Until the customer connects, the end of a sterile line must stay closed against 1 bar. Your part closes its socket and is pulled out by gloved fingers while a thumb holds the latch down.

From the socket's face inward:
- Guide bore 11.3 mm to 6.6 mm deep, cone to 11.5 mm, then a 7 mm seal bore to 16.4 mm.
- A latch plate lies between 3.15 and 5.35 mm. At rest its edge is 4 mm from the axis. It has to be pushed aside on entry, against 5 to 12 N, and then catch 1.5 mm behind a shoulder.
- Seal: silicone O-ring, 4 x 1.8 mm, which must pass the plate untouched.

Outside the socket there is free room. The part touches the product and is gamma sterilised. 20,000 a year, one for each set.

Depths decide this part, so a 15 mm collar lands on the socket's face and sets them all. The nose ends at 16 mm, 0.4 mm short of the bore's end.

The O-ring sits on a 4.2 mm root, where the 7 mm bore squeezes it by 22%. Outside the bore it is 7.8 mm across and passes the latch's edge by 0.1 mm, if the plug enters on the axis. Nothing keeps it there: the 6.8 mm nose is loose in the 11.3 mm guide, and when it sits 0.6 mm low, on the plate's edge, the O-ring overlaps that edge by 0.5 mm. A latch left at rest wouldn't surely spare the seal, so the plug is fitted with a thumb holding the latch fully down, by 2 mm, until the O-ring is past. The plate's edge is then 6 mm from the axis, which leaves the O-ring 2.1 mm, and the guide lets it stray by only 1.75 mm. The thumb can let go once the collar is 6 mm from the socket's face. Behind the O-ring a 23° cone pushes the plate aside. The plate then drops into a 7.8 mm groove, 3.1 mm wide, and holds the 11 mm stem.

The grip is 15.3 mm long and flares from 10 to 14.3 mm, so gloved fingers don't slip off.

Polycarbonate keeps the seal's sizes after irradiation. The part is injection moulded and hollowed from the dry end, which avoids a solid core; about 1.1 mm remains under the O-ring. The mould halves must part through both grooves. Their seam crosses the seal's root and has to be polished flush.

The part in FreeCAD (millimetres):

```python
"""Plug."""

import FreeCAD as App
import Part
from FreeCAD import Vector

SLOT_X = 3
SLOT_T = 2.5
STEM_D, SEAL_D, GROOVE_D, NOSE_X, END_PLAY = 11, 7, 7.8, 16, 0.3
CONE_X, SEAL_X = 6.3, 11.2  # the plug's cone of 23 degrees, which cams the latch aside
O_RING_X = 13.3  # when the plug is fitted, the latch is held down until the O-ring is past its plate
GLAND_D = 4.2
GLAND_W = 2.4
PLUG_COLLAR_D, GRIP_D, GRIP_END_D, GRIP_LENGTH = 15, 10, 14.3, 15.3


def tangent_arc(start, end, tangent):
    """Arc from start to end that leaves start along tangent."""
    chord = end - start
    length = chord.Length
    chord.normalize()
    tangent = Vector(tangent).normalize()
    middle = start + (tangent + chord) * (length / 2 / (1 + tangent.dot(chord)))
    return Part.Arc(start, middle, end).toShape()


stem, nose, groove, grip, collar = STEM_D / 2, SEAL_D / 2 - 0.1, GROOVE_D / 2, GRIP_D / 2, PLUG_COLLAR_D / 2
end, flare, root, half = -GRIP_LENGTH, GRIP_END_D / 2, GLAND_D / 2, GLAND_W / 2
front, shoulder = SLOT_X - END_PLAY, SLOT_X + SLOT_T + END_PLAY
stop = [(grip, end + 8), (grip, -1.6), (collar, -1.5), (collar, -0.1), (stem, 0)]
lock = [(stem, front), (groove, front), (groove, shoulder), (stem, shoulder), (stem, CONE_X), (nose, SEAL_X)]
gland = [(nose, O_RING_X - half), (root, O_RING_X - half), (root, O_RING_X + half), (nose, O_RING_X + half)]
tip = [(nose, NOSE_X - 0.6), (nose - 0.6, NOSE_X - 0.2), (0, NOSE_X)]
hollow = [(0, NOSE_X - 1.6), (0.95, NOSE_X - 1.6), (1, SEAL_X), (2.3, 8), (2.5, 2.5), (grip - 1.9, 0), (grip - 1.7, end + 8)]

side = [Vector(x, 0, r) for r, x in stop + lock + gland + tip + hollow]
lip = [Vector(end, 0, flare - 1.7), Vector(end, 0, flare - 0.2), Vector(end + 1, 0, flare)]
edges = Part.makePolygon(side).Edges
edges.append(tangent_arc(side[-1], lip[0], Vector(-1, 0, 0.03)))
edges += Part.makePolygon(lip).Edges
edges.append(tangent_arc(side[0], lip[-1], Vector(-1, 0, 0)))
profile = Part.Face(Part.Wire(edges))
plug = profile.revolve(Vector(0, 0, 0), Vector(1, 0, 0), 360)

result = plug
Part.show(result)
```
